A vacuum lifter stores its vacuum in a square steel tube. Water that collects there must be let out at the lowest side, through this part.

- It sits airtight and for good in a 17 mm hole in the tube's flat underside. The wall is 4 mm thick.
- It takes a G1/4 screw plug with an 18 mm head. The plug's thread ends 12 mm below the head, and a copper ring of 14 x 18 x 1.5 mm seals under it.
- The plug must not reach into the tube, and no rim may hold water back inside.
- A sleeve that slides along the tube by hand stops against this part, within 8 mm of the tube's face.
- Inside: up to 85 % vacuum and damp air. Outside: workshop dust and knocks.
- 150 a year.

The joint to the tube decides the material: S235 welds to a steel tube without trouble. The part is turned from bar. A 16.8 mm spigot centres it in the 17 mm hole, and the 21 mm body leaves a 2 mm shoulder around the hole for the weld.

The spigot is 3.5 mm long in a 4 mm wall. It ends 0.5 mm short of the tube's inside, so water runs into the bore instead of standing behind a rim.

The body stands 13 mm proud, which gives 16.5 mm of thread in all. With its ring the plug reaches 10.5 mm in, so it stays clear of the tube. The end face is about 20 mm across inside its 0.4 mm chamfer, enough for the 18 mm ring. The same round body meets the sleeve. G1/4 is tapped right through after welding, so that heat cannot distort the thread.

CAD program (FreeCAD, mm):

```python
"""Small port boss, drawn upside down: z = 0 is the tube's underside, and +z points away from the tube, which is down in use."""

import FreeCAD as App
import Part
from FreeCAD import Vector

G14 = 13.157
G14_DRILL = 11.8
SMALL_BOSS = dict(d=21, high=13, spigot=16.8, hole=17, thread=G14, core=G14_DRILL, deep=0)
SPIGOT_L = 3.5


def weld_boss(d, high, spigot, hole, thread, core, deep):
    """A tapped boss that stands on a tube's wall, with a spigot in the wall's hole."""
    length = high + SPIGOT_L
    bottom = Vector(0, 0, -SPIGOT_L)
    boss = Part.makeCylinder(d / 2, high)
    boss = boss.fuse(Part.makeCylinder(spigot / 2, SPIGOT_L, bottom)).removeSplitter()
    ends = [e for e in boss.Edges
            if abs(e.CenterOfMass.z - high) < 1e-3 or abs(e.CenterOfMass.z + SPIGOT_L) < 1e-3]
    boss = boss.makeChamfer(0.4, ends)
    boss = boss.cut(Part.makeCylinder(core / 2, length, bottom))
    depth = deep or length
    boss = boss.cut(Part.makeCylinder(thread / 2, depth, Vector(0, 0, high - depth)))
    return boss.removeSplitter()


result = weld_boss(**SMALL_BOSS)
Part.show(result)
```
